- Covers the plugs' rear ends, terminals and earth studs at the foot of a palletizing robot, against knocks and falling dust.
- Datum: top of the floor plate; u runs out from the robot's axis, v across it.
- Rear neighbour: an upright socket panel, 226 mm wide and 81 mm high, outer face at u = 600.
- Front neighbour: a cable entry frame, 220 mm wide and 20 mm high, from u = 483 to 499. The cables leave through it.
- Threads in the plate: M6 at u = 505 and 580, v = ±131.
- A turning dog sweeps out to u = 470, above the entry frame's height.
- The plate's corner ends where u + |v| = 742.
- Must come off upward with the cables in place. 200 a year.

The panel already closes the rear and the entry frame the lowest 20 mm of the front. What is missing is a roof, two sides and the upper front, and one bent sheet gives all of them. At 200 a year that needs no tool of its own: laser-cut 2 mm DC01, feet bent first, then the sides and the front flap.

The hood is 236 mm wide and 84 mm high, which leaves 3 mm beside the panel and 1 mm above it. The flap comes down at u = 480, 10 mm clear of the dog, and ends 20 mm above the plate, level with the entry frame's top. So the hood lifts off without touching a cable. The flap is 224 mm wide, narrower than the hood, and stands clear of the sides' ends so that it can be bent. Those seams stay open, which will do against falling dust but not against a water jet.

Feet of 22 mm carry the four 6.6 mm holes. Their outer corners reach u + |v| = 740, just on the plate.

CAD program (CadQuery, mm):

```python
"""Connector hood."""

import cadquery as cq

CLEAR = {3: 3.4, 4: 4.5, 5: 5.5, 6: 6.6, 8: 9, 10: 11, 12: 13.5, 14: 15.5, 16: 17.5, 20: 22}
SHEET = 2  # covers and guards
BOX_FRONT, BOX_BACK, BOX_W, BOX_H, BOX_FOOT, BOX_SLOT = 480, 600, 236, 84, 22, 20
BOX_SCREWS = [(x, y * (BOX_W / 2 + 13)) for x in (BOX_FRONT + 25, BOX_BACK - 20) for y in (-1, 1)]


def top_hat(width, height, foot, start, length):
    """A sheet bent square into a top hat along x, with an inside radius of one thickness."""
    outer, inner, end = width / 2, width / 2 - SHEET, width / 2 + foot
    return (
        cq.Workplane("YZ", origin=(start, 0, 0))
        .polyline([
            (-end, 0), (-inner, 0), (-inner, height - SHEET), (inner, height - SHEET), (inner, 0), (end, 0),
            (end, SHEET), (outer, SHEET), (outer, height), (-outer, height), (-outer, SHEET), (-end, SHEET),
        ])
        .close()
        .extrude(length)
        .edges("|X exc (<Z or >Z)")
        .filter(lambda e: abs(e.Center().y) < outer + 1)
        .fillet(SHEET)
        .edges("|X and (<Z or >Z)")
        .filter(lambda e: abs(e.Center().y) < outer + 1)
        .fillet(2 * SHEET)
    )


HOOD_FROM, HOOD_FLAP_W = BOX_FRONT + 3 * SHEET, BOX_W - 6 * SHEET

# the cables leave under this flap
flap = (
    cq.Workplane("XZ")
    .polyline([
        (HOOD_FROM + 5, BOX_H), (BOX_FRONT, BOX_H), (BOX_FRONT, BOX_SLOT),
        (BOX_FRONT + SHEET, BOX_SLOT), (BOX_FRONT + SHEET, BOX_H - SHEET), (HOOD_FROM + 5, BOX_H - SHEET),
    ])
    .close()
    .extrude(HOOD_FLAP_W / 2, both=True)
    .edges(cq.selectors.NearestToPointSelector((BOX_FRONT + SHEET, 0, BOX_H - SHEET)))
    .fillet(SHEET)
    .edges("|Y and <X and >Z")
    .fillet(2 * SHEET)
)

screw_holes = cq.Workplane("XY").pushPoints(BOX_SCREWS).circle(CLEAR[6] / 2).extrude(SHEET)

hood = top_hat(BOX_W, BOX_H, BOX_FOOT, HOOD_FROM, BOX_BACK - HOOD_FROM).union(flap).cut(screw_holes)

result = hood
```
